- Annual need: 3,000, one per vacuum gauge.
- Task: steady the long, live wire support inside an earthed metal sleeve, near the sleeve's far end, and insulate one from the other.
- Datum: the sleeve's axis; angles start at its slit.
- Sleeve: 22.5 mm bore, 0.3 mm wall, slit lengthwise so that it can spring open. Three windows at 60, 180 and 300° are 3.2 mm wide and 1.7 mm long.
- Support: 0.5 mm steel wire (EI 590 N·mm²), parallel to the axis, 5.25 mm from it at 120°. It is threaded in endwise, and is free for 52 mm from its weld.
- A fine sensor wire runs along the axis, near 120 °C, and pulls the support's end with 0.07 N. Nothing may touch it.
- Gas must pass along the sleeve. The part lives in vacuum, where adhesive and trapped gas are not allowed, and is baked at 85 °C.

Alumina insulates, gives off almost no gas and ignores the heat of the wire. The shape is a flat disc with straight-through holes, so it can be pressed in one direction and fired.

The support needs holding because the sensor wire pulls 5.25 mm to one side of it. Left free, its end would bow by 0.07 × 5.25 × 52² / (2 × 590) = 0.8 mm. A 0.7 mm hole limits that to 0.1 mm of play, and is loose enough to thread the 0.5 mm wire after the ceramic has shrunk in firing.

The disc fills the sleeve's 22.5 mm bore and is 1.5 mm thick. Three lugs, 3 mm wide and 0.5 mm high, snap into the windows with 0.1 mm of play on each side, so no adhesive is needed. Their corners are rounded by 0.2 mm.

A 7 mm hole in the middle lets gas through and keeps the ceramic 3.5 mm from the sensor wire. It leaves 1.4 mm of ceramic beside the support's hole.

CAD program (build123d, mm):

```python
"""Spacer. Its lugs snap into the sleeve's far end, and a wire wound taut round the sleeve afterwards binds it there. It steadies the long support."""

from build123d import *

HEADER_D = 22.5
PIN_D = 1
PIN_CIRCLE = 12
PIN_ANGLES = {n: 60 * n for n in range(1, 6)}  # the long support is welded to pin 2
LEG_ANGLES = (60, 180, 300)
SPACER_T = 1.5
SPACER_VENT = 7
SPACER_HOLE = 0.7
LUG_W = 3
LUG_H = 0.5
LUG_R = 0.2
WIRE_D = 0.1
LONG_D = 0.5


def support_radii(d):
    """How far from the sleeve's axis a support of this wire lies where it is welded to its pin, and to the sensor wire."""
    return (PIN_CIRCLE - PIN_D - d) / 2, (WIRE_D + d) / 2


with BuildPart() as spacer:
    with BuildSketch() as outline:
        Circle(HEADER_D / 2)
        with PolarLocations(HEADER_D / 2, len(LEG_ANGLES), LEG_ANGLES[0]):
            Rectangle(2 * LUG_H, LUG_W)
        fillet(outline.vertices(Select.LAST), LUG_R)
    extrude(amount=SPACER_T)
    Hole(SPACER_VENT / 2)
    with PolarLocations(support_radii(LONG_D)[0], 1, PIN_ANGLES[2]):
        Hole(SPACER_HOLE / 2)

result = spacer.part
```
